This is the floor of a welded bracket that carries a rack drive beside a rail; 400 a year.

Datum: rail centreline, floor, reducer axis along the rail.
- Reducer: 90 mm square flange, seat at height 118, axis 53.5 left of the centreline, spigot 80. Four M6 screws at ±35.4 each way. The pinion hangs below.
- Rail head: 46 wide, top at height 104. The bracket swings slightly and must never touch it.
- Walls 6 thick stand on the base. Their outer faces are 106 and 1 left of the centreline, and 58 in front of the axis. The outer front corner is bent to a radius of 14. The back is open, 66 behind the axis.
- A keeper bush, 25 in diameter and 20 long, hangs from an M10 bolt 36.6 right of the centreline. In a stall it hooks the rail head with up to 540 N, at heights 88 to 103.

The seat is at 118 and the rail's top at 104, so 14 mm is all there is. A 10 mm plate leaves 4 mm of air over the rail. S235 suits a welded bracket, and a laser cuts the outline.

Two of the reducer's screws lie partly over the rail head. A 6 mm high cap head would strike it, so all four holes are countersunk from below.

The outline follows the outer faces of the walls, with the same 14 mm corner, which leaves a plain edge to weld along. An ear 50 wide reaches across the rail to the keeper. The pull acts about 17.5 below the plate's middle: 540 × 17.5 = 9.5 Nm. Even across the M10 hole that is only 14 MPa.

The 80 mm reducer seat is bored and the keeper's thread cut after welding, because heat from the seams would move them.

The model, in CadQuery:

```python
"""Drive base. Its ear reaches over the rail and carries the keeper."""

import math
import cadquery as cq

BOTH = (-1, 1)
CLEAR = {3: 3.4, 4: 4.5, 5: 5.5, 6: 6.6, 8: 9, 10: 11, 12: 13.5}
MODULE = 2
PINION_TEETH = 25
PINION_R = MODULE * PINION_TEETH / 2
RACK_HEIGHT = 25
RACK_LINE = RACK_HEIGHT - MODULE
REDUCER_SPIGOT = 80
MOUNT_T = 10
REDUCER_HOLES = [(a * 50 * math.sqrt(0.5), b * 50 * math.sqrt(0.5)) for a in BOTH for b in BOTH]
RAIL_HEAD = 46
RAIL_WEB = 11
PIVOT_X = -RAIL_WEB / 2 - RACK_LINE
PIVOT_Y = -130
DRIVE_X, DRIVE_Z = PIVOT_X - PINION_R, 118
BRACKET_X = (-106, -1)
BRACKET_Y = (-58, 66)
BRACKET_T = 6
BRACKET_BEND = 8
MESH_SWING = 0.5
MESH_KEEPER_D = 25
KEEPER_EAR = (16, 25)
MESH_LIFT = -PIVOT_Y * math.sin(math.radians(MESH_SWING))
MESH_KEEPER_AT = (round(RAIL_HEAD / 2 + MESH_LIFT + MESH_KEEPER_D / 2, 2), 0, DRIVE_Z - MOUNT_T)

zs, corner = (DRIVE_Z - MOUNT_T, DRIVE_Z), BRACKET_T + BRACKET_BEND
(x0, x1), (y0, y1), tip, half = BRACKET_X, BRACKET_Y, MESH_KEEPER_AT[0] + KEEPER_EAR[0], KEEPER_EAR[1]

# planetary square 90 mount
base = (
    cq.Workplane("XY", origin=(0, 0, zs[0]))
    .polyline([(x0, y0), (x1, y0), (x1, -half), (tip, -half), (tip, half), (x1, half), (x1, y1), (x0, y1)])
    .close()
    .extrude(MOUNT_T)
)
base = base.edges("|Z").edges("<X").edges("<Y").fillet(corner)
base = base.edges("|Z").edges(">X").fillet(12)
base = (
    base.edges("|Z")
    .edges(cq.selectors.BoxSelector((x1 - 1, -half - 1, zs[0] - 1), (x1 + 1, half + 1, zs[1] + 1)))
    .fillet(6)
)
base = base.faces(">Z").workplane(origin=(DRIVE_X, 0, DRIVE_Z)).hole(REDUCER_SPIGOT)

# For ISO 10642 heads.
base = (
    base.faces("<Z")
    .workplane(origin=(DRIVE_X, 0, zs[0]))
    .pushPoints(REDUCER_HOLES)
    .cskHole(CLEAR[6], 2 * 1.12 * 6, 90)
)
base = base.faces("<Z").workplane(origin=MESH_KEEPER_AT).hole(10)

result = base
```
